- Closes the gear case on the side of a robot's wrist and carries the outer bearings of two shafts. Heights are from the joint face.
- Joint outline: an arc of radius 126 round the output axis, running tangent into one of radius 92, 325 mm behind. Fourteen M6 threads and two 6 mm dowels sit 7.5 mm inside it.
- Shafts 126 and 224 mm behind the output axis. Their bearings' outer rings, Ø47 and Ø42, 15 mm wide, have their backs at 76 mm.
- Behind each ring go an 8 mm disc, 1 mm of play and an M12 × 1.5 preload screw, set from outside.
- Output gear: radius 107.4, up to 30 mm. Wheel on the nearer shaft: radius 85.4, up to 57 mm.
- Thrust up to 6.8 kN on the nearer shaft, 2 kN on the other. Oil inside.
- 1,200 a year; the arm should stay light here.

Weight at the wrist loads every joint behind it, so the cover is A356, sand-cast on a core, with 7 mm walls. That is too thin where the bearings push outward. Between walls, and for 45 mm past both shafts, the roof grows inward to 20 mm, which makes it (20/7)³ = 23 times as stiff in bending. It still clears the wheel by 5 mm.

The output gear decides the rim. A dome set in far enough for the screw heads has an inner radius of 104 mm, less than the gear's 107.4. So the flange stands 42 mm high, its first 34 mm hollowed to a radius of about 111, and the narrower dome starts only above the gear. Long M6 screws pass through it.

Bearing seats and dowel holes are cut in one set-up, which keeps both shafts true to the case. Each seat runs 9 mm past its bearing for the disc, and a Ø58 boss outside gives the preload screw 11 mm of thread.

CAD program (CadQuery, mm):

```python
"""Bend gear cover. The output axis is Y and the shafts lie toward -X; the joint face is at y = -134, and heights run from it toward -Y."""

import math
import cadquery as cq


def centres(a, b):
    """The centre distance of two gears, each given as (module, teeth)."""
    return a[0] * (a[1] + b[1]) / 2


STOCK = 3  # on cast faces that are machined
EDGE_BREAK = 0.5  # the chamfer on cut edges that a hand meets
SNUG = 0.02  # interference of bearing rings and pins
CLEAR = {3: 3.2, 4: 4.5, 6: 6.6, 8: 9, 10: 11, 12: 13.5, 16: 17.5, 24: 28}
CASE_DEPTH = 54
CASE_RIM = 15
COVER_FLANGE = 10
COVER_WALL = 7
SHAFT_SPAN = 83
FAST_PINION_TEETH = (2, 14)
SLOW_WHEEL_TEETH, SLOW_PINION_TEETH = (2, 84), (3, 14)
BEND_GEAR_TEETH = (3, 70)
FAST_BEARING, SLOW_BEARING = (20, 42, 15), (25, 47, 15)
THRUST_T = 8
THRUST_GAP = 1
ADJUSTER_WALL = 11
THRUST_BACK = SHAFT_SPAN + SLOW_BEARING[2] + THRUST_T
ADJUSTER_TOP = THRUST_BACK + THRUST_GAP + ADJUSTER_WALL
CHEEK = [(0, 0, 126), (-325, 0, 92)]
BEND_FLOOR = -112
BEND_SPLIT, BEND_COVER_TOP = BEND_FLOOR - 22, BEND_FLOOR - SHAFT_SPAN - 21
BEND_RIM = BEND_FLOOR - CASE_DEPTH  # the cover's rim is this high, to clear the bend gear
BEND_SLOW_AT = (-centres(BEND_GEAR_TEETH, SLOW_PINION_TEETH), 0)
BEND_FAST_AT = (BEND_SLOW_AT[0] - centres(SLOW_WHEEL_TEETH, FAST_PINION_TEETH), 0)
BEND_SHAFTS = [BEND_SLOW_AT, BEND_FAST_AT]
BEARING_ROOF_T, BEARING_ROOF_MARGIN = 20, 45  # from wall to wall, and this far past both shafts, the gear cover's roof is thickened inward to bear their bearings' thrust


def level(y):
    """A workplane at y, facing -Y, with X and Z as its axes."""
    return cq.Workplane("XZ", origin=(0, y, 0))


def belt(y, by):
    """The belt round the cheek's circles, each grown by the same amount."""
    (x0, _, r0), (x1, _, r1) = CHEEK
    angle = math.pi - math.acos((r0 - r1) / (x0 - x1))
    c, s = math.cos(angle), math.sin(angle)
    r0, r1 = r0 + by, r1 + by
    return (
        level(y)
        .moveTo(x0 + r0 * c, -r0 * s)
        .threePointArc((x0 + r0, 0), (x0 + r0 * c, r0 * s))
        .lineTo(x1 + r1 * c, r1 * s)
        .threePointArc((x1 - r1, 0), (x1 + r1 * c, -r1 * s))
        .close()
        .val()
    )


def along(by, count, start=0.0):
    """Points evenly spaced on a belt."""
    line = belt(0, by)
    return [(round(p.x, 1), round(p.z, 1)) for p in (line.positionAt((k + start) / count) for k in range(count))]


def slab(*levels):
    """A body through belts at (level, offset): the offsets give its draft."""
    return cq.Workplane(obj=cq.Solid.makeLoft([belt(y, by) for y, by in levels], True))


BEND_COVER_SCREWS = along(-7.5, 14, 0.2)
BEND_DOWELS = along(-7.5, 2, 0.1)
FLANGE_BACK = BEND_RIM - COVER_FLANGE

# flange, with its joint face machined
flange = slab((BEND_SPLIT + STOCK, 0), (FLANGE_BACK, -0.4 - abs(BEND_RIM - BEND_SPLIT) / 55))
flange = flange.cut(level(BEND_SPLIT).rect(1200, 600).extrude(-(STOCK + 1)))
flange = flange.faces(">Y").edges().chamfer(EDGE_BREAK)

# dome and the room in it
dome = slab((BEND_RIM, -CASE_RIM), (BEND_COVER_TOP, -CASE_RIM - 1.5)).faces("<Y").edges().fillet(18)
room = (
    slab((BEND_RIM + 4, -CASE_RIM - COVER_WALL), (BEND_COVER_TOP + COVER_WALL, -CASE_RIM - COVER_WALL - 1.5))
    .faces("<Y").edges().fillet(11)
)
roof_x0, roof_x1 = BEND_FAST_AT[0] - BEARING_ROOF_MARGIN, BEND_SLOW_AT[0] + BEARING_ROOF_MARGIN
bearing_roof = (
    cq.Workplane("XY")
    .polyline([
        (roof_x0 - BEARING_ROOF_T, BEND_COVER_TOP),
        (roof_x1 + BEARING_ROOF_T, BEND_COVER_TOP),
        (roof_x1, BEND_COVER_TOP + BEARING_ROOF_T),
        (roof_x0, BEND_COVER_TOP + BEARING_ROOF_T),
    ])
    .close()
    .extrude(CHEEK[0][2], both=True)
)
cover = (
    flange.union(dome)
    .cut(room.cut(bearing_roof))
    .cut(slab((BEND_SPLIT + 4, -CASE_RIM), (BEND_RIM - 2, -CASE_RIM - 1)))
)

# cast pads under the adjusters
boss_height = ADJUSTER_TOP - SHAFT_SPAN
for x, z in BEND_SHAFTS:
    cover = cover.union(cq.Workplane(obj=cq.Solid.makeCone(
        29, 29 + boss_height / 6, boss_height,
        cq.Vector(x, BEND_FLOOR - ADJUSTER_TOP, z), cq.Vector(0, 1, 0),
    )))

# seats for the cups of the slow and the fast shaft
lead, above = 0.8, 1.5
for (x, z), (_, d, width) in zip(BEND_SHAFTS, (SLOW_BEARING, FAST_BEARING)):
    r, depth = (d - SNUG) / 2, width + THRUST_T + THRUST_GAP
    seat = (
        cq.Workplane("XY", origin=(x, BEND_FLOOR - SHAFT_SPAN, z))
        .polyline([(0, -depth), (r, -depth), (r, -lead), (r + lead + above, above), (0, above)])
        .close()
        .revolve(360, (0, 0), (0, 1))
    )
    cover = cover.cut(seat)

# adjusters, screws and dowels
cover = (
    cover
    .copyWorkplane(level(BEND_FLOOR - ADJUSTER_TOP)).pushPoints(BEND_SHAFTS).hole(12)
    .copyWorkplane(level(FLANGE_BACK)).pushPoints(BEND_COVER_SCREWS).cboreHole(CLEAR[6], 12, 2)
    .copyWorkplane(level(FLANGE_BACK)).pushPoints(BEND_DOWELS).hole(6.02)
)

result = cover
```
